We dose formic acid and m-cresol from a ground glass cylinder of 23 mm bore, and need the wetted face and seal of its plunger. It fits over a steel core of 21.4 diameter that must stay dry. Measured back from the core's front face: a chamfer of 0.6, a groove of 20.6 diameter from 1.95 to 3.7, and a groove of 19 diameter from 5.5 to 7.5 that holds an O-ring 19 x 1.5. The core goes on to 20. At the end of its stroke, the plunger meets a flat cylinder floor. With a blocked needle, vacuum and friction pull the part off the core with up to 60 N. Room temperature drifts by 10 K. Thirty a year, plus spares.

PTFE bears both liquids, but a solid plug would lose its fit: 10 K changes 23 mm by about 0.03. So I turn a cap with a skirt only 0.75 thick, 0.04 over the bore, and let the dry O-ring press it outward. The ring is squeezed by a sixth.

A skirt of 0.8 would have no room: 21.4 + 2 x 0.8 is 23.0, the whole bore. A wall only 0.02 too thick would then be wedged between steel and glass, and the plunger could jam. At 0.75 the skirt leaves 0.05 all round the core.

The floor is 2 mm thick and flat, to push out the last of the sample. The cap is 13 long, which covers the ring.

A bead 0.4 high snaps into the core's front groove. It lies deeper in the cap than the ring, so it never scrapes over it. Under 60 N it bears on about 22 mm², or 2.7 MPa. The mouth is 22.04 wide, just over the ring's 22, and narrows at 14° to close on it without pinching.

Inside and bead are cut while the wall is still thick. The outside comes last, on a stepped plug that slides in from the mouth and fills both skirt and bead, since a hollow skirt would give way under the tool.

The part in OpenSCAD (millimetres):

```openscad
// Piston. A PTFE cap, the only part of the piston that is wetted. The O-ring inside it presses its thin skirt on the glass, and its bead snaps into the core.
// Its front face is at z = 0; the core's front face stands at z = 2.

$fn = 96;

BORE = 23;

// the piston's PTFE cap; in the bore its skirt stands 0.05 clear of the core
LIP_D = BORE + 0.04;
CAP_END = 2;
CAP_WALL = 0.75;
CAP_L = 13;

// its bead lies deeper than the O-ring, which so never passes it
BEAD = 0.4;
BEAD_Z = [4, 5.5];
BEAD_RAMP = 0.7;

// its mouth is wider than the O-ring, and closes on it at 14 degrees
CAP_RIM = 0.5;
CAP_LEAD_IN = 1;

r = LIP_D / 2;
inside = LIP_D / 2 - CAP_WALL;

// A section of (radius, z) revolved about z.
module turned(points) {
    rotate_extrude()
        polygon(points);
}

turned([
    [0, 0],
    [r - 0.3, 0],
    [r, 0.3],
    [r, CAP_L],
    [r - CAP_RIM, CAP_L],
    [inside, CAP_L - CAP_LEAD_IN],
    [inside, BEAD_Z[1]],
    [inside - BEAD, BEAD_Z[1] - BEAD_RAMP],
    [inside - BEAD, BEAD_Z[0]],
    [inside, BEAD_Z[0]],
    [inside, CAP_END],
    [0, CAP_END]
]);
```
